A safety scanner looks out through a slot in the end of a robot vehicle. This part lines the slot, so that nobody sees or reaches into the chassis.

Datum: the scanner's axis, at the underside of the steel plate above; x points out of the vehicle.

- Scanner: head 64 mm across, its top 4.5 mm below the datum. Its square body ends 46.5 mm below. Its window reaches from 10.5 to 34.5 mm below.
- Field of view: 135 degrees, kept free.
- Body opening: in the plane x = 42.5, 220 mm wide. Its lower edge is an arc, 40 mm below the datum in the middle and 22 mm at both ends.
- Plate above: M4 threads at x = -53, y = ±45. The part is fitted while the plate is still off the vehicle.
- No load but its own weight and a stray hand.
- 300 a year.

The back wall curves round the scanner and meets the level floor along that curve, a shape that can't be folded from one sheet. At 300 a year I print it in PA12 powder, which needs no mould and no supports.

The bay is an open bowl with 2 mm walls; the steel plate is its ceiling. The back wall is an arc of 114 mm radius, 84 mm deep, which runs out to the full 220 mm at the mouth. From the scanner's axis the mouth spans 138 degrees, so the walls stay out of the field. The floor is level, 40 mm below the datum: 5.5 mm under the window, with its underside 4.5 mm above the scanner's body. A floor that follows the opening's arc would rise into the scanner's view: at the edges of the field it would lie 24.7 mm below the datum and hide the lowest 10 mm of the window. The full window would look out over 111 degrees, not 135. The opening's own edge hides at least as much, so I ask the designer of the body's skin to cut it level too, 40 mm below the datum over the full 220 mm. The bay fits behind either edge, but the field is free only with the level one.

A 68 mm hole lets the head through with 2 mm all round. The mouth stops 0.3 mm short of the body's skin. Two lugs, 3 mm thick, reach back from the bowl to the threads, where a driver gets at them from below.

The model, in FreeCAD:

```python
"""Scanner bay. Lines the slot in the vehicle's end; its floor is level and lies under the scanner's window.
x counts from the vehicle's middle and z from the ground: the brief's datum lies at x = SCAN_X, z = TOP_Z."""

import FreeCAD as App
import Part
from FreeCAD import Vector

LENGTH = 841
WIDTH = 540
BAND_Z = 202
SHELL_Z = 232
DECK_Z = 628
TOP_T = 7.94
COVER_T = 3
END_X = LENGTH / 2 - COVER_T
SCAN_W, SCAN_DIP, SCAN_X = 220, 18, 375
TOP_Z = SHELL_Z - TOP_T
BAY_SCREWS = [(322, -45), (322, 45)]
CLEAR = {2: 2.4, 3: 3.4, 4: 4.5, 5: 5.5, 6: 6.6, 8: 9, 10: 11}


def block(x, y, z):
    """A box between the limits x, y and z."""
    return Part.makeBox(x[1] - x[0], y[1] - y[0], z[1] - z[0], Vector(x[0], y[0], z[0]))


def drilled(shape, places, d, depth):
    for x, y, z in places:
        shape = shape.cut(Part.makeCylinder(d / 2, depth, Vector(x, y, z - depth)))
    return shape


wall, deep, mouth = 2, 84, END_X - 0.3
floor = BAND_Z - SCAN_DIP  # level over the full width: an arc would rise into the scanner's view
radius = (SCAN_W ** 2 / 4 + deep ** 2) / (2 * deep)
middle = mouth - deep + radius
room = Part.makeCylinder(radius, SHELL_Z - floor, Vector(middle, 0, floor))

bay = Part.makeCylinder(radius + wall, TOP_Z - floor + wall, Vector(middle, 0, floor - wall))
ears = []
for x, y in BAY_SCREWS:
    ears.append(Part.makeCylinder(7, 3, Vector(x, y, TOP_Z - 3)))
    ears.append(block((x, x + 24), (y - 7, y + 7), (TOP_Z - 3, TOP_Z)))
bay = bay.multiFuse(ears).removeSplitter()
bay = bay.cut(room)
bay = bay.cut(block((mouth, LENGTH), (-WIDTH, WIDTH), (0, DECK_Z)))
bay = drilled(bay, [(SCAN_X, 0, BAND_Z)], 68, 30)
bay = drilled(bay, [(x, y, TOP_Z) for x, y in BAY_SCREWS], CLEAR[4], 3)

result = bay.removeSplitter()
Part.show(result)
```
